A drone's pump plate, about 0.8 kg with all it carries, hangs 207 mm below the frame on two side brackets that are stiff fore and aft but soft sideways. One more part must stop the sway. It joins the plate, by two M4 screws from below at 16 mm each side of the centre line, to two M4 nuts in the frame, 67.5 mm each side and in the same upright plane; there it bears upward against the side brackets' tabs, 204 mm above the plate's top. The tank stands 20 mm behind that plane and a radar housing 16 mm ahead of it. Vibration comes at 50 and 61 Hz, with spray mist all round. Yearly need: 300.

Sideways stiffness calls for a triangle across the machine, so the brace is a V. Two legs run from a short foot at the middle of the plate to the two frame nuts, at about 18 degrees from upright, and a side load becomes push and pull along them. A rectangular frame would have to bend at its corners.

It is laser-cut from 2 mm 5052, with legs about 10 mm wide. The web stands 8 mm behind the line of the screws, 12 mm clear of the tank. Its 16 mm flanges turn forward, so the screws fall in their middle.

The foot is 48 mm wide and has two clinch nuts for the screws from below. Each top tab is 14 mm wide and shares its screw with the side bracket, which saves two fixings in the frame. The holes are drilled after bending, in a jig, because both ends have to line up with other parts.

CAD program (CadQuery, mm):

```python
"""Pump brace. x runs across the machine, y up and z forward from the back of the web; the plate's top lies at y = 202."""

import cadquery as cq

PLATE_T = 1.5
LOWER_Z = 409
CLINCH_HOLE = 5.4
NUT_HEAD = 1
PUMP_PLATE_Z = 200.5
TRUSS_T = 2
TRUSS_R = 2
TRUSS_FLANGE = 16
TRUSS_NUT = (67.5, -261)
VEE_Y, VEE_FOOT, VEE_TAB, VEE_SCREW_X = -253, 24, (59, 73), 16
VEE_WEB, VEE_CROTCH = [(VEE_FOOT, 213), (9, 213), (69.5, 395), (73, 400), (73, 402), (59, 402), (59, 395)], (0, 216)  # x and height


def both_sides(half):
    """The corners of a symmetric outline from those of its right half."""
    return [*half, *[(-x, y) for x, y in reversed(half)]]


def flange(x, y, way, height, thickness, radius):
    """A flange between limits of x, bent up from a sheet that lies on z = 0; its outside stands at y, and looks along y times way."""
    root, inside = y - way * (radius + thickness + 1), y - way * thickness
    section = [(root, 0), (y, 0), (y, height), (inside, height), (inside, thickness), (root, thickness)]
    middle = (x[0] + x[1]) / 2
    return (
        cq.Workplane("YZ", origin=(min(x), 0, 0))
        .polyline(section)
        .close()
        .extrude(abs(x[1] - x[0]))
        .edges("|X")
        .edges(cq.selectors.NearestToPointSelector((middle, y, 0)))
        .fillet(radius + thickness)
        .edges("|X")
        .edges(cq.selectors.NearestToPointSelector((middle, inside, thickness)))
        .fillet(radius)
    )


SIDES = (1, -1)
TRUSS_LOW = PUMP_PLATE_Z + PLATE_T  # the plate's top
VEE_TOP = LOWER_Z - NUT_HEAD - TRUSS_T  # the brace lies under the rear tabs of the side brackets
HOLE_Z = VEE_Y - TRUSS_NUT[1]

VEE_FLANGES = [((-VEE_FOOT, VEE_FOOT), TRUSS_LOW, -1, TRUSS_FLANGE), *[([side * x for x in VEE_TAB], VEE_TOP, 1, TRUSS_FLANGE) for side in SIDES]]
VEE_HOLES = [(VEE_SCREW_X, TRUSS_LOW, -1, CLINCH_HOLE), (TRUSS_NUT[0], VEE_TOP, 1, 4.5)]


def make_pump_brace():
    right = [(VEE_FOOT, TRUSS_LOW + TRUSS_R + TRUSS_T), *VEE_WEB]
    brace = (
        cq.Workplane("XY")
        .polyline([*right, VEE_CROTCH, *both_sides(right)[len(right):]])
        .close()
        .extrude(TRUSS_T)
        .edges("|Z")
        .filter(lambda e: abs(e.Center().y - VEE_WEB[0][1]) < 0.01)
        .fillet(3)
        .edges("|Z")
        .filter(lambda e: abs(e.Center().y - VEE_CROTCH[1]) < 0.01 and abs(e.Center().x) < 0.01)
        .fillet(1.5)
    )
    for sizes in VEE_FLANGES:
        brace = brace.union(flange(*sizes, TRUSS_T, TRUSS_R))
    for x, y, way, d in VEE_HOLES:
        holes = (
            cq.Workplane("XZ", origin=(0, y, 0))
            .pushPoints([(x, HOLE_Z), (-x, HOLE_Z)])
            .circle(d / 2)
            .extrude(way * (TRUSS_T + 1))
        )
        brace = brace.cut(holes)
    return brace


result = make_pump_brace()
```
